The side units of a paving clamp telescope in and out of its frame. This part guides one unit's main tube and alone sets its line.

- Datum: the face of a 12 mm threaded plate at the clamp's middle, where the part begins.
- The sliding tube is 50 x 50 mm. Its inner end moves between 4 and 244 mm from the datum.
- At the narrowest setting, other parts of the unit, close beside the tube, come to 399 mm from the datum.
- The part rests on a 50 mm wide frame tube, centred 304 mm from the datum.
- An M12 spindle runs inside the tube into the plate. The fitter must see its tip find the thread.
- Worst load: 1.8 kN m of bending in the vertical plane.
- Sand and rain get in.
- Quantity: 600 a year.

The part is a plain square sleeve, so it is sawn from tube. A section of 56 x 56 x 2 mm leaves a 52 mm bore, or 1 mm round the sliding tube. It must be drawn tube, because a weld seam inside would scrape.

The length is 394 mm. That stays 5 mm clear of the unit at its narrowest, and at the widest setting still holds 394 - 244 = 150 mm of the tube. The bending then makes a couple of 1.8 / 0.15 = 12 kN. In the sleeve's wall it gives 1.8 kN m / 7,200 mm³ = 250 MPa, which S355 bears where the section is whole.

A 25 mm hole, centred 25 mm from the datum, shows the spindle's tip at the plate. It is drilled through both side walls in one pass, at mid-height. Sand and water that collect at the closed end fall out through a 10 mm drain in the bottom, centred 15 mm from the datum.

Through top and bottom, one 25 mm hole would serve for both sight and drain, but it would leave the sleeve too weak. With both units loaded, the bending runs on through the plate, and at such a hole only 4,600 mm³ is left: 1.8 kN m / 4,600 mm³ = 390 MPa, over S355's yield of 355 MPa, counting no help from the frame tube. With the hole in the side walls, and the drain counted as if it lay at the same section, 6,100 mm³ is left: 1.8 kN m / 6,100 mm³ = 295 MPa, which S355 bears.

The part in OpenSCAD (millimetres):

```openscad
// Carrier sleeve.

$fn = 96;

sleeve = [56, 56, 2, 4];  // width, height, wall, corner radius; drawn tube, with no seam inside
sleeve_l = 394;
sight_d = 25;  // shows the spindle's tip at the nut plate
drain = [10, 15];  // diameter, distance from the nut plate; lets out sand and water
eps = 0.1;

module oblong(w, h, r) {
    offset(r = r)
        square([w - 2 * r, h - 2 * r], center = true);
}

// The section of a rectangular tube.
module hollow(w, h, wall, r) {
    difference() {
        oblong(w, h, r);
        oblong(w - 2 * wall, h - 2 * wall, r - wall);
    }
}

difference() {
    rotate([90, 0, 90])
        linear_extrude(height = sleeve_l)
            hollow(sleeve[0], sleeve[1], sleeve[2], sleeve[3]);

    // at mid-height, where vertical bending loads the walls least
    translate([sight_d, 0, 0])
        rotate([90, 0, 0])
            cylinder(d = sight_d, h = sleeve[0] + 2 * eps, center = true);

    // through the bottom wall only
    translate([drain[1], 0, -sleeve[1] / 2 - eps])
        cylinder(d = drain[0], h = sleeve[2] + 2 * eps);
}
```
